- Takes heat from six transistors inside a sealed drive housing to the air outside.
- Datum: the housing's inner face, at the middle of a 12.6 x 47 mm window; up is outward.
- The deck outside is at +11.6 mm. Units get knocked, so stay within 5 mm above it.
- Transistors: each 6 x 5 mm, in a row along the window at 7 mm pitch, tops at -3.7 mm; 0.9 W in all.
- A foam gasket round the window lies in an 18 x 50 mm pocket, which this part closes.
- Across and along the window, M2.5 threads stand at (-3, ±27) and (7, ±27), and 2.5 mm dowels at (2, ±27.3).
- The transistors' board hangs from the same screws.
- 2,500 a year.

The section is the same along its length, so it is sawn from a 6063 extrusion and cut back at both ends.

The base is 20 x 60 x 2.7 mm. It covers the gasket and meets the housing metal to metal at its ends, where the screws are. Its underside stands 1 mm above the transistors, room for a soft pad.

A block 10 mm wide and 6 mm high fills most of the window's width and carries the heat upward. Without it the 2 mm gaps between the fins would be nearly 15 mm deep, which is hard on the extrusion die; with it they are 8.8 mm.

Four fins, 1 mm thick and 44 mm long, end 3.2 mm above the deck, low enough to escape most knocks. The holes are 2 mm off the middle, so the part fits one way only. The transistors' temperature is to be tested.

CAD program (CadQuery, mm):

```python
"""Heat sink. z = 0 is its underside, 2.7 mm below the housing's inner face."""

import cadquery as cq

CLEAR = {2: 2.2, 2.5: 2.7, 3: 3.4}
DOWEL_PLAY = 0.1
PAD_Z = 44.4
WINDOW_X = -42
SINK_FIX_X, SINK_FIX = -40, (10, 54)  # middle and spacing of the heat sink's screws
SINK_SCREWS = [(SINK_FIX_X + i * SINK_FIX[0] / 2, j * SINK_FIX[1] / 2) for i in (-1, 1) for j in (-1, 1)]
SINK_M = 2.5
SINK_DOWELS = [(SINK_FIX_X, y) for y in (-27.3, 27.3)]
SINK_DOWEL_D = 2.5
FINS, FIN_T, FIN_PITCH, FIN_L, FIN_TOP = 4, 1, 3, 44, 59.2
SINK_W, SINK_L, SINK_T, PEDESTAL_H = 20, 60, 2.7, 6
SINK_Z = PAD_Z - SINK_T
SINK_HOLES, SINK_DOWEL_HOLES = ([(x - WINDOW_X, y) for x, y in points] for points in (SINK_SCREWS, SINK_DOWELS))
FINS_W = (FINS - 1) * FIN_PITCH + FIN_T

pedestal = cq.Workplane("XY").rect(FINS_W, FIN_L).extrude(SINK_T + PEDESTAL_H)
fins = cq.Workplane("XY").rarray(FIN_PITCH, 1, FINS, 1).rect(FIN_T, FIN_L).extrude(FIN_TOP - SINK_Z)

sink = (
    cq.Workplane("XY")
    .rect(SINK_W, SINK_L)
    .extrude(SINK_T)
    .union(pedestal)
    .union(fins)
    .pushPoints(SINK_HOLES)
    .circle(CLEAR[SINK_M] / 2)
    .cutThruAll()
    .pushPoints(SINK_DOWEL_HOLES)
    .circle((SINK_DOWEL_D + DOWEL_PLAY) / 2)
    .cutThruAll()
)

result = sink
```
